Two parallel rails form the bridge of an overhead handling arm. Wheeled trolleys run inside each rail, and a drive wheel rolls under one of them. Heights are from the underside, lengths from mid-rail.

- End caps at ±2000: M8 screws at 46 either side, 12 up, and on the centre line, 242 up.
- Supports on top: M10 screws on the centre line at ±1555, ±1710, ±1860 and ±1940.
- Wheels 80 across run 12 to 40 from the centre line, axles 70 up. Trolley parts reach 117 up and 50.5 sideways.
- A 15 mm blade leaves downward. Its side rollers, 19 mm in one rail and 16 mm in the other, where the trolleys float, need hardened faces 20 apart: strips 20 × 1.5 with 30° bevels, centred 13 up, standing 0.5 proud.
- Drive wheel, 50 wide: 3.1 kN upward.
- Load: 5.5 kN on two trolleys 990 apart, supports 3.8 m apart.
- Indoors; 40 a year.

The rail must be a beam and a track at once, with the same section over 4 m, so I use an extrusion in 6063-T6, sawn, drilled and tapped.

The wheels set the lower chamber: lips 30 high carry the treads, and the space above is 106 wide and reaches 118 up, 1 mm over the trolley. A dovetail in each slot wall holds its strip with 0.1 play per edge, so strips slide in from the end.

A closed box above the chamber brings the height to 250 and I to about 39 × 10⁶ mm⁴. With 2.75 kN per trolley at mid-span the moment is 3.9 kN m: about 15 MPa and 2 mm of sag. Walls of 4 mm are enough.

Metal is thick only where screws go. A 16 mm crown gives the M10 full threads, and the lips are hollow inside but solid near the outer walls, where the lower M8 enter 20 deep.

The model, in OpenSCAD:

```openscad
// Bridge rail.

$fn = 96;
eps = 0.01;

PITCH = 1.25;  // M8
RAIL_LENGTH = 4000;
RAIL_W = 114;
RAIL_H = 250;
RAIL_WALL = 4;
RAIL_LIP = 30;
RAIL_SLOT = 20;
RAIL_ROOM = 118;
RAIL_CROWN = 16;
WEAR_W = 20;
WEAR_T = 1.5;
WEAR_PROUD = 0.5;
WEAR_Z = 13;
WEAR_BEVEL = 30;
WEAR_PLAY = 0.1;
RUNWAY_X = 1900;
RAIL_PORTS = [[-46, 12], [46, 12], [0, RAIL_H - RAIL_CROWN / 2]];  // two low down, in the solid part of the lips
SADDLE_SCREWS = [-345, -190, -40, 40];

// A whole outline from its right half.
function mirrored(half) = concat(
    half,
    [for (i = [len(half) - 1 : -1 : 0]) if (half[i][0] != 0) [-half[i][0], half[i][1]]]
);

// A hole going up from z = 0, open at its mouth.
module hole(d, depth) {
    translate([0, 0, -eps])
        cylinder(d = d, h = depth + eps);
}

// Thread, with the tap drill three pitches deeper.
module blind_tap(m, depth, pitch) {
    hole(m, depth);
    hole(round((m - pitch + 0.01) * 10) / 10, depth + 3 * pitch);
}

// Outline and hollows of the enclosed track, the underside on y = 0.
module rail_section() {
    side = RAIL_W / 2;
    inside = RAIL_W / 2 - RAIL_WALL;
    slot = RAIL_SLOT / 2 + WEAR_PROUD;
    top = RAIL_H;
    floor_y = RAIL_SLOT / 2 + WEAR_T;
    half = WEAR_W / 2 + WEAR_PLAY;
    mouth = half - (floor_y - slot) * tan(WEAR_BEVEL);

    difference() {
        polygon(mirrored([
            [inside, RAIL_ROOM],
            [inside, RAIL_LIP],
            [slot, RAIL_LIP],
            [slot, WEAR_Z + mouth],
            [floor_y, WEAR_Z + half],
            [floor_y, WEAR_Z - half],
            [slot, WEAR_Z - mouth],
            [slot, 0],
            [side, 0],
            [side, top - 22],
            [side - 22, top]
        ]));

        // lips
        for (s = [0, 1])
            mirror([s, 0])
                translate([floor_y + RAIL_WALL, RAIL_WALL])
                    square([37 - floor_y - RAIL_WALL, RAIL_LIP - 6 - RAIL_WALL]);

        // box
        polygon(mirrored([
            [inside, RAIL_ROOM + RAIL_WALL],
            [inside, top - 24],
            [inside - 18, top - 6],
            [14, top - 6],
            [12, top - RAIL_CROWN]
        ]));
    }
}

screws = [for (x = SADDLE_SCREWS) RUNWAY_X + x];

difference() {
    rotate([90, 0, 90])
        linear_extrude(height = RAIL_LENGTH, center = true)
            rail_section();

    for (end = [-1, 1]) {
        for (p = RAIL_PORTS)
            translate([end * RAIL_LENGTH / 2, p[0], p[1]])
                rotate([0, -end * 90, 0])
                    blind_tap(8, 20, PITCH);

        for (x = screws)
            translate([end * x, 0, RAIL_H - RAIL_CROWN - eps])
                cylinder(d = 10, h = RAIL_CROWN + 2 * eps);
    }
}
```
